Middle one of three nested shafts in a robot's forearm; 400 a year. It drives a mitre gear from a belt pulley, with 36 N m at peak and about 3,000 rpm.

From the rear end of the pulley's keyway, in mm:
- 0 to 20: pulley, bore 30.
- 22 to 31 and 902 to 911: ball bearings 30 × 47 × 9. The front one locates the shaft.
- 879 to 886: a lip seal 30 × 42 × 7 runs on the shaft.
- 911 to 918: loose spacer.
- 918 to 946: mitre gear, bore 30, which thrusts rearward.
- Both hubs have keyways 8 wide and 2.3 deep.
- Outside: a tube with bore 35.
- Inside: a Ø20 rod, steadied by a Ø21.8 guide ring at 517 to 537.
- The gear runs in oil, which must not creep in along the rod. Seal 20 × 26 × 4.

Between the guide ring and the outer tube there is room for a shaft of Ø30 with a bore of 22. It can be had as hardened, ground hollow shafting, so I cut it to 945 mm and work only the ends. Alone, it whirls at about 5,800 rpm over its 880 mm span, nearly twice its running speed.

The 4 mm wall decides the keys. A standard 8 × 7 key sinks 4 mm and would open the bore. Low keys, 8 × 5, sink 3 and leave 1 mm. At 36 N m the shear there is about 34 MPa. This is the shaft's thinnest place, and I accept it.

A circlip groove just behind the front bearing fixes the shaft's place, since the gear and its spacer bear on the other side. The front end is ground out to Ø26, 4.5 deep, for the rod's seal. Ground lead-ins help the bearings on.

The model, in build123d:

```python
"""A5 tube."""

import math
from collections import namedtuple
from functools import cache
from build123d import *

FORE = 1100
KEY_FIT = 0.03


def top(z, x=0, y=0):
    return Plane((x, y, z), (1, 0, 0), (0, 0, 1))


def under(z, x=0, y=0):
    return Plane((x, y, z), (1, 0, 0), (0, 0, -1))


def right(y, x=0, z=0):
    return Plane((x, y, z), (1, 0, 0), (0, -1, 0))


def left(y, x=0, z=0):
    return Plane((x, y, z), (1, 0, 0), (0, 1, 0))


def front(x, y=0, z=0):
    return Plane((x, y, z), (0, 1, 0), (1, 0, 0))


def rear(x, y=0, z=0):
    return Plane((x, y, z), (0, 1, 0), (-1, 0, 0))


def polar(r, angle, centre=(0, 0)):
    return centre[0] + r * math.cos(math.radians(angle)), centre[1] + r * math.sin(math.radians(angle))


def grid(xs, ys):
    return tuple((x, y) for x in xs for y in ys)


def radial(at, r, angle, z=0):
    """Faces outward from the axis of a plane."""
    return Plane(at.from_local_coords((*polar(r, angle), z)), at.z_dir, at.from_local_coords(polar(1, angle)) - at.origin)


PITCH = {3: 0.5, 4: 0.7, 5: 0.8, 6: 1, 8: 1.25, 10: 1.5, 12: 1.75, 16: 2, 20: 2.5, 24: 3}
CLEAR = {3: 3.4, 4: 4.5, 5: 5.5, 6: 6.6, 8: 9, 10: 11, 12: 13.5, 16: 17.5, 20: 22, 24: 25}
CLINCH = {4: (5.4, 7.9, 2), 6: (8.7, 11, 4)}  # shank, body, height
CENTRE = ((0, 0),)
CUT = Mode.SUBTRACT
Holes = namedtuple("Holes", "at spots d depth tap thread head sink ream fine nut", defaults=(0, 0, None, 0, 0, 0, 0))
LEAD_SLOPE, POINT_SLOPE = math.tan(math.radians(60)), math.tan(math.radians(59))  # of a lead-in for a seal, and of a drill's point


def tapped(at, spots, m, thread):
    return Holes(at, spots, round(m - PITCH[m] + 0.01, 1), thread + 3 * PITCH[m], m, thread)


def clinched(at, spots, m, wall):
    return Holes(at, spots, CLINCH[m][0], wall, nut=m)


def clearance(at, spots, m, depth, head=None):
    return Holes(at, spots, CLEAR[m], depth, head=head)


def notch(at):
    """The cone that a mastering pin drops into."""
    return Holes(at, CENTRE, 6, 0.5)


def outline(points):
    """A polygon through (x, y) or (x, y, corner radius); a negative radius is a chamfer."""
    turn = sum(a[0] * b[1] - a[1] * b[0] for a, b in zip(points, [*points[1:], points[0]]))
    with BuildSketch() as sketch:
        Polygon(*[p[:2] for p in (points if turn > 0 else points[::-1])], align=None)
        for p in points:
            if p[2:] and p[2]:
                (fillet if p[2] > 0 else chamfer)(sketch.vertices().sort_by_distance((*p[:2], 0))[0], abs(p[2]))
    return sketch.sketch


def box(x0, x1, y0, y1, r=0):
    return [(x0, y0, r), (x1, y0, r), (x1, y1, r), (x0, y1, r)]


def slab(shape, at, height, taper=0, mode=Mode.ADD):
    extrude(at * (outline(shape) if isinstance(shape, list) else shape), height, taper=taper, mode=mode)


def turned(profile, at=Plane.XY, mode=Mode.ADD):
    """Revolves (radius, height) points about the plane's normal."""
    revolve(Plane(at.origin, at.x_dir, -at.y_dir) * outline(profile), Axis(at.origin, at.z_dir), mode=mode)


def disc(d, z0, z1, at=Plane.XY, bore=0, mode=Mode.ADD):
    turned(box(bore / 2, d / 2, z0, z1), at, mode)


def drill(*groups):
    """Threads are drawn at their major diameter; blind holes end in the drill's point."""
    tools = []
    for h in groups:
        r, mouth = (h.ream or h.d) / 2, (h.tap or h.d) / 2
        profile = [(h.head[0] / 2, 0), (h.head[0] / 2, -h.head[1]), (mouth, -h.head[1])] if h.head else [(h.sink / 2, 0), (mouth, mouth - h.sink / 2)] if h.sink else [(mouth, 0)]
        profile += [(radius, -(h.thread or h.depth)) for radius in (mouth, r) if r < mouth]
        with BuildPart() as tool:
            turned([(0, 0), *profile, (r, -h.depth), (0, -h.depth - r / POINT_SLOPE)])
        tools += [h.at * Pos(*spot) * tool.part for spot in h.spots]
    add(tools, mode=CUT)


Reducer = namedtuple("Reducer", "flange thick body back ahead out carrier case_ring out_ring sleeve through kg")
A4_GEAR = Reducer(230, 15, 198, 8, 72, 85, 176, (107, 12, 8), (72, 12, 10), 70, True, 16)
POST_H = 314
CRUSH_BLOCK = 55  # soft aluminium, 40 x 25: it gives at 110 kN, and takes the 2.7 kJ of A2 at full speed in 25
ARM_REAR = -300
ARM_NOSE = 480
SEAM = -440  # from the wrist centre
A4_OUT_X = SEAM + 5
A4_FLANGE_Z = FORE + A4_OUT_X - A4_GEAR.out - ARM_NOSE
A5_CROSS_X, A6_CROSS_X = -344, -268
A5_BEARING_X = -420
A6_BEARING_X = -242
Key = namedtuple("Key", "width height length sunk")  # DIN 6885
KEY_6 = Key(6, 6, 18, 3.5)
KEY_8 = Key(8, 5, 18, 3)


def key_body(key, d, z, mode=Mode.ADD):
    with BuildSketch() as sketch:
        SlotCenterToCenter(key.length - key.width, key.width - KEY_FIT * (mode == CUT))
    slab(sketch.sketch, radial(Plane.XY, d / 2 - key.sunk, 0, z), key.height, mode=mode)


SOCKET_X = ARM_REAR - 12  # where the hubs on the wrist motors begin
A5_BELT_X, A4_BELT_X = -230, -200
MITRE_TOE = 25
ROD = 465
Bar = namedtuple("Bar", "section length holes seats lead", defaults=((), (), None))  # lead: the depth and length of the chamfer at each end
A4_TUBE_X, A5_TUBE_X, A6_ROD_X = A4_BELT_X + 10, A5_BELT_X + 8, SOCKET_X + 54  # rear ends
A4_TUBE = ARM_NOSE + A4_FLANGE_Z + 40 - A4_TUBE_X
A5_TUBE = FORE + A5_CROSS_X - MITRE_TOE - 8 - A5_TUBE_X
A6_ROD, A6_GEAR_SEAT = FORE + A6_BEARING_X + 9 - A6_ROD_X, FORE + A6_CROSS_X - MITRE_TOE - 13 - A6_ROD_X
SHAFT_LEAD = (0.45, 2)
ROD_SEAL = (26, 4.5)  # in the front end of the A5 tube
A5_TUBE_GROOVE = (28.6, FORE + A5_BEARING_X - A5_TUBE_X - 1.6, FORE + A5_BEARING_X - A5_TUBE_X)
STOP_SPAN = 470
STOP_ROD = 30
STOP_RODS = (156, 206)
SLIDER, SLIDER_T, SLIDER_Z, SLIDER_H = 60, 45, 197, 130
CRUSH_TUBE = 40
CRUSH_WALL = 2.5
CRUSH_LENGTH = 98
SECTION = 1040
GAUGE = 294
BEAM_H = 180
PAD_STOCK = 25
PAD_T = 22
PAD_BOLTS = range(-480, 481, 80)
TREAD_TAPS = grid((-29, 29), (-400, 400))
TIE_X, TROUGH_X, CHAIN_X, EARTH_X = -GAUGE - 62, 635, 580, 435
CHAIN_BOLTS = grid((-35, 35), (0,))
TROUGH_BOLTS = (*grid((95, 140), (0,)), *((CHAIN_X - TROUGH_X + x, y) for x, y in CHAIN_BOLTS))
WEAR_BOLTS = (-432, -144, 144, 432)
GUIDE_BOLTS = (-432, -288, -144, 144, 288, 432)
DECK_LEFT = -1060
BEARER_X = DECK_LEFT + 15
BEARER_BOLTS, BEARER_TAPS, STUB_BOLTS, STUB_TAPS = (-520, 0, 410), (-1010, -760, 500, 660), (-535, -480), (-1010, -700)
FRONT_BOLTS, SIDE_BOLTS, ANGLE_BOLT = (-370, 0, 370), (-280, 0, 280), 150
BOX_W, BOX_D, BOX_H, BOX_WALL, BOX_ENTRY = 200, 160, 120, 4, 52
POWER_SOCKETS = (-48, 0, 48)


def along(face, places, origin=0):
    """Holes in a sawn piece's face at y = face, at places along its length."""
    return Plane((0, face, 0), (-1, 0, 0), (0, 1, 0)), tuple((0, z - origin) for z in places)


def bearer(length, bolts, taps):
    return Bar({"type": "rect", "w": 50, "h": 25}, length, (Holes(*along(12.5, bolts, BEARER_X), CLEAR[8], 25, sink=18.3), tapped(*along(12.5, taps, BEARER_X), 6, 10)))


def hood_angle(bolts):
    half = bolts[-1] + 20
    return Bar({"type": "angle", "w": 30, "h": 30, "wall": 4}, 2 * half, (clearance(along(4, ())[0], ((-18, half - ANGLE_BOLT), (-18, half + ANGLE_BOLT)), 6, 4), clinched(rear(0, 18, half), tuple((0, z) for z in bolts), 6, 4)))


BARS = {
    # the three drive shafts are cut from shafting that is sold ground to h6
    "A4 tube": Bar({"type": "tube", "d": 45, "wall": 5}, A4_TUBE, (), ((KEY_8, 45, 11), (KEY_8, 45, A4_TUBE - 15)), SHAFT_LEAD),
    "A5 tube": Bar({"type": "tube", "d": 30, "wall": 4}, A5_TUBE, (Holes(top(A5_TUBE), CENTRE, ROD_SEAL[0] - 0.5, ROD_SEAL[1]),), ((KEY_8, 30, 11), (KEY_8, 30, A5_TUBE - 17)), SHAFT_LEAD),
    "A6 rod": Bar({"type": "round", "d": 20}, A6_ROD, (), ((KEY_6, 20, 13), (KEY_6, 20, A6_GEAR_SEAT)), SHAFT_LEAD),
    "Piston rod": Bar({"type": "round", "d": 40}, ROD, (tapped(under(0), CENTRE, 20, 34), tapped(top(ROD), CENTRE, 20, 34)), lead=(1.5, 1.5 * LEAD_SLOPE)),
    "Crush tube": Bar({"type": "tube", "d": CRUSH_TUBE, "wall": CRUSH_WALL}, CRUSH_LENGTH),
    "Crush block": Bar({"type": "rect", "w": 40, "h": 25}, CRUSH_BLOCK, (Holes(*along(12.5, (CRUSH_BLOCK / 2,)), CLEAR[6], 25, sink=13.8),)),
    "Gauge post": Bar({"type": "round", "d": 20}, POST_H, (notch(top(POST_H)),)),
    "Jack block": Bar({"type": "rect", "w": 20, "h": 20}, 60, (clearance(*along(10, (10, 50)), 8, 20), tapped(front(10, -1, 30), CENTRE, 8, 21))),
    "Stop rod": Bar({"type": "round", "d": STOP_ROD}, STOP_SPAN, (tapped(under(0), CENTRE, 12, 24), tapped(top(STOP_SPAN), CENTRE, 12, 24))),
    "Stop slider": Bar({"type": "rect", "w": SLIDER_T, "h": SLIDER_H}, SLIDER, (Holes(top(SLIDER), tuple((0, z - SLIDER_Z) for z in STOP_RODS), STOP_ROD + 0.5, SLIDER),)),
    "Beam": Bar({"type": "box", "w": 100, "h": BEAM_H, "wall": 8, "r": 12}, SECTION),
    "Rail pad": Bar({"type": "rect", "w": 70, "h": PAD_STOCK}, SECTION, (tapped(*along(PAD_T - PAD_STOCK / 2, PAD_BOLTS, -SECTION / 2), 8, 15),
                                                                         tapped(left(PAD_T - PAD_STOCK / 2, 0, SECTION / 2), TREAD_TAPS, 6, 10))),
    "Tie": Bar({"type": "rect", "w": 100, "h": 20}, 1160, (tapped(*along(10, (EARTH_X, *(TROUGH_X + x for x, _ in TROUGH_BOLTS)), TIE_X), 6, 22),)),
    "Foot block": Bar({"type": "rect", "w": 60, "h": 60}, 50, (Holes(top(50), CENTRE, 22.5, 58, 24, 53, fine=1.5),)),
    "Chain guide": Bar({"type": "angle", "w": 30, "h": 60, "wall": 4}, SECTION - 2, (clearance(left(4, 18, SECTION / 2 - 1), grid((0,), GUIDE_BOLTS), 6, 4),)),
    "Wear strip": Bar({"type": "rect", "w": 10, "h": 30}, SECTION - 2, (tapped(front(5, 0, SECTION / 2 - 1), grid((0,), WEAR_BOLTS), 6, 11),)),
    "Box": Bar({"type": "box", "w": BOX_W, "h": BOX_D, "wall": BOX_WALL, "r": 8}, BOX_H,
               (Holes(right(-BOX_D / 2, 0, 63), CENTRE, BOX_ENTRY, BOX_WALL), tapped(right(-BOX_D / 2, -70, 30), CENTRE, 6, BOX_WALL + 1),
                tapped(left(BOX_D / 2, 0, 45), grid(POWER_SOCKETS, (0,)), 6, BOX_WALL + 1))),
    "Bearer": bearer(1720, BEARER_BOLTS, BEARER_TAPS),
    "Stub bearer": bearer(590, STUB_BOLTS, STUB_TAPS),
    "Front angle": hood_angle(FRONT_BOLTS),
    "Side angle": hood_angle(SIDE_BOLTS),
}


def sawn_piece(spec):
    size = spec.section
    with BuildPart() as part:
        with BuildSketch():
            if "d" in size:
                Circle(size["d"] / 2)
                if "wall" in size:
                    Circle(size["d"] / 2 - size["wall"], mode=CUT)
            elif size["type"] == "angle":
                Rectangle(size["w"], size["h"], align=Align.MIN)
                with Locations((size["wall"], size["wall"])):
                    Rectangle(size["w"], size["h"], align=Align.MIN, mode=CUT)
            elif size["type"] == "box":
                RectangleRounded(size["w"], size["h"], size["r"])
                offset(amount=-size["wall"], mode=CUT)
            else:
                Rectangle(size["w"], size["h"])
        extrude(amount=spec.length)
        for end in (under(0), top(spec.length)) if spec.lead else ():
            turned([(size["d"] / 2 - spec.lead[0], 0), (size["d"] / 2 + spec.lead[0], -2 * spec.lead[1]), (size["d"] / 2 + spec.lead[0], 0)], end, CUT)
        for seat in spec.seats:
            key_body(*seat, CUT)
        if spec.holes:
            drill(*spec.holes)
    return part.part


@cache
def make_a5_tube():
    with BuildPart() as part:
        add(sawn_piece(BARS["A5 tube"]))
        disc(ROD_SEAL[0], A5_TUBE - ROD_SEAL[1], A5_TUBE, mode=CUT)
        disc(32, *A5_TUBE_GROOVE[1:], bore=A5_TUBE_GROOVE[0], mode=CUT)
    return part.part


result = make_a5_tube()
```
